- Foot of a desk microphone stand; it keeps the post upright.
- Carries 0.86 kg, whose centre lies 340 mm above the desk at full height and up to 8 mm off the post's axis.
- Must stay standing on a 15° slope, within a 150 mm circle, and weigh no more than 1.6 kg.
- Post: steel tube, 20 mm outside, with a bare M20 x 1 thread over its lowest 25.5 mm. Its lower end sits 3 mm above the desk. No bare thread may show.
- A bought lock nut, 32 across and 6 thick, tightens from below, flush with the tube's end.
- Stands on five bought stick-on rubber feet, 12 across and 3 high.
- Indoor use, in sight on the desk.
- 100,000 a year.

The load sits high, so the base has to be heavy and low. Cast iron gives 1.36 kg at 130 mm across. The feet sit on a 55 mm radius, which puts the tipping line at 55 × cos 36° = 44.5 mm. The common centre of mass is about 140 mm up and at most 3 mm off the axis, so the stand tips near 16.5°.

It is sand cast, then bored, faced, tapped and powder coated. The top slopes from 26 mm at the middle to 11 at the rim. The underside is hollowed to 92 mm across and slopes too, so the web grows from about 14 mm near the rim to 16 at the hub. Metal poured through the hub can then feed outward.

The hub is faced 6 mm above the rim's underside, which hides the lock nut. The M20 x 1 thread is 18 mm long. Above it, a 20.5 mm counterbore, 2 deep, leads the tube in and covers the end of its thread.

CAD program (CadQuery, mm):

```python
"""Base. z = 0 is the rim's underside, 3 mm above the desk."""

import cadquery as cq

BASE_D, BASE_RIM, BASE_H, BASE_LAND = 130, 11, 26, 27
HUB_D = 34
HUB_Z = 6
HOLLOW_D, HOLLOW_H, HOLLOW_EDGE = 92, 8, 3  # the underside slopes, so that the web thickens toward the hub that feeds the rim
LEAD_D, LEAD_L = 20.5, 2  # leads the tube in, and hides the end of its bare thread
OUTER_D = 20


def half_section(*corners):
    """A half section in the XZ plane through corners (r, z), or (r, z, radius) where they are rounded."""
    points = [corner[:2] for corner in corners]
    sketch = cq.Sketch().polygon(points + points[:1])
    for r, z, radius in (corner for corner in corners if len(corner) == 3):
        sketch = sketch.vertices(cq.selectors.NearestToPointSelector((r, z, 0))).fillet(radius).reset()
    return sketch


r, hollow = BASE_D / 2, HOLLOW_D / 2
section = half_section((0, HUB_Z), (HUB_D / 2, HUB_Z), (HUB_D / 2 + 3, HOLLOW_H, 4), (hollow - HOLLOW_EDGE, HOLLOW_EDGE, 4), (hollow, 0, 2),
                       (r - 0.3, 0, 1), (r, BASE_RIM, 1), (BASE_LAND / 2, BASE_H), (0, BASE_H))

result = (
    cq.Workplane("XZ")
    .placeSketch(section)
    .revolve(360, (0, 0, 0), (0, 1, 0))
    .faces(">Z")
    .workplane(origin=(0, 0, BASE_H))
    .cboreHole(OUTER_D, LEAD_D, LEAD_L)
)
```
